When a robot's head is set to zero, the technician lines up a pencil mark on the turning head mount with a fixed edge close beside it. Make a small piece for that, carried by the side cheek of the neck.

Datum: the top outer edge of the cheek, on its centre line. The cheek is 6 mm thick, with an M3 thread through it 5 mm below the top. Inward of it is the pan drive: its flange touches the cheek's inner face and stands 2 mm above the cheek. A round nose begins 12 mm in and stands 5 mm above. The head mount's rim is 17 mm in, from 6 to 16 mm above, and turns. Screw heads, Ø5.5, stand on the flange with their centres 17 mm to each side of the centre line.

Only fingers load it. Twenty a year; it must go back in the same place after removal.

To return to the same place it should locate on the cheek as far as it can. So it hooks over the top edge: one face rests on top, another lies against the outside, and a single M3 screw holds it. Sideways only the screw places it, to 0.2 mm either way, or half a degree at the mount's rim.

From there a lip 4 mm thick reaches inward to 16 mm, 1 mm short of the mount's rim. Its underside is 6 mm up, 1 mm above the drive's nose. The hook covers 5.5 mm of the cheek's top, which keeps it 0.5 mm off the flange. A width of 10 mm passes well between the screw heads.

The cheek's corner is sharp, so a round relief in the hook's corner lets both faces seat fully. Where the lip joins the hook there is a 2.5 mm radius.

Its whole profile is cut from one side, so it is milled from aluminium plate, with the screw hole drilled across.

The part in CadQuery (millimetres):

```python
"""Head block. Hooks over the top of the neck's side cheek.

The cheek's top outer edge lies on x = 0, y = 0, with x outward and y up. z runs along that edge, and the cheek's centre line is at z = 5.
"""

import cadquery as cq

CLEAR = {2: 2.2, 2.5: 2.9, 3: 3.4, 4: 4.5, 5: 5.5, 6: 6.6, 8: 9}
CHEEK_H = 110
CHEEK_SCREW = 105
HEAD_BLOCK = (22, 18, 10)
LINK_T = 6

width, height, thick = HEAD_BLOCK
block = (
    cq.Workplane("XY")
    .moveTo(0, -10)
    .lineTo(LINK_T, -10)
    .lineTo(LINK_T, height - 8)
    .lineTo(LINK_T - width, height - 8)
    .lineTo(LINK_T - width, 6)
    .lineTo(-LINK_T + 0.5 - 2.5, 6)
    .tangentArcPoint((-LINK_T + 0.5, 6 - 2.5), relative=False)
    .lineTo(-LINK_T + 0.5, 0)
    .lineTo(0, 0)
    .close()
    .extrude(thick)
)
block = block.cut(cq.Workplane("XY").center(-1.6, -1.6).circle(2.4).extrude(thick))  # corner relief
block = block.cut(
    cq.Workplane("YZ", origin=(LINK_T, CHEEK_SCREW - CHEEK_H, thick / 2))
    .circle(CLEAR[3] / 2)
    .extrude(-LINK_T)
)

result = block
```
